A robot shows its state by a glowing band just behind the tool, which an operator must see from any side. Lamps sit inside an aluminium crown, 83.9 mm across, and shine out through eight windows in it, each 16 mm wide. Your part surrounds this crown.

It lies between two flat aluminium faces exactly 5 mm apart, 92 mm across below and 91 above. The crown holds those two pieces together, so nothing may bear on your part or keep the faces apart. It also has to keep splashed coolant and dust out of the windows. The shop can be 30 °C colder than the assembly room. We need 300 a year.

Light has to get through and coolant must not, while the part carries nothing. I turn it from clear cast acrylic tube, rub its bore and outside matt, and anneal it at 80 °C, since coolant can craze acrylic that turning has left under stress. Polished, it would show eight bright windows with dark posts some 17 wide between them; the matt surfaces scatter the light round the band. The steps for the O-rings stay smooth. It is 4.9 high, so it has 0.05 free at each face and is never clamped.

Sealing is left to two O-rings with a 1.5 mm cord, one in a step at the inner edge of each face. Each is squeezed to 1.2 between acrylic and aluminium, and together they keep the ring from rattling.

The bore is 84.2, which leaves 0.3 on the crown. Cooled by 30 °C, acrylic shrinks about 0.12 more than aluminium over this diameter, so it can't grip and crack. The outside is 99, standing 3.5 proud of the metal below, and that makes the band visible from the tool's end as well as from the side. From behind it shows only at a slant, because the wrist there is 99 across too. Its outer edges are rounded to 2 mm.

The model, in build123d:

```python
"""Light ring. z runs toward the tool: the metal face below the ring lies at z = 180, the one above at z = 185.
CROWN_D is the crown's nominal size; it is turned to 83.9."""

from build123d import *

LIGHT_Z = 180
LIGHT_T = 5
LIGHT_D = 99
CROWN_D = 84
LIGHT_PLAY, LIGHT_SLACK = 0.2, 0.05  # on the bore and on each face of the light ring, which bears no load
SEAL_CORD = 1.5
GLAND_H, GLAND_W = 0.8, 1.35  # of an O-ring's step, in cords


def outline(corners):
    """A flat shape from corners (x, y) or (x, y, corner radius)."""
    area = sum(a[0] * b[1] - a[1] * b[0] for a, b in zip(corners, [*corners[1:], corners[0]]))
    with BuildSketch() as shape:
        Polygon(*[c[:2] for c in (corners if area > 0 else corners[::-1])], align=None)
        for x, y, radius in (c for c in corners if len(c) > 2):
            fillet(shape.vertices().sort_by_distance((x, y, 0))[0], radius)
    return shape.sketch


def light_ring_profile():
    """With a step for an O-ring in each face."""
    r, bore, step, deep = LIGHT_D / 2, (CROWN_D + LIGHT_PLAY) / 2, CROWN_D / 2 + GLAND_W * SEAL_CORD, GLAND_H * SEAL_CORD
    low, top = LIGHT_Z + LIGHT_SLACK, LIGHT_Z + LIGHT_T - LIGHT_SLACK
    return [(step, low), (r, low, 2), (r, top, 2), (step, top), (step, LIGHT_Z + LIGHT_T - deep), (bore, LIGHT_Z + LIGHT_T - deep), (bore, LIGHT_Z + deep), (step, LIGHT_Z + deep)]


profile = light_ring_profile()
plane = Plane.XY

with BuildPart() as body:
    with BuildSketch(Plane(plane.origin, plane.x_dir, -plane.y_dir)):
        add(outline(profile))
    revolve(axis=Axis(plane.origin, plane.z_dir))

result = body.part
```
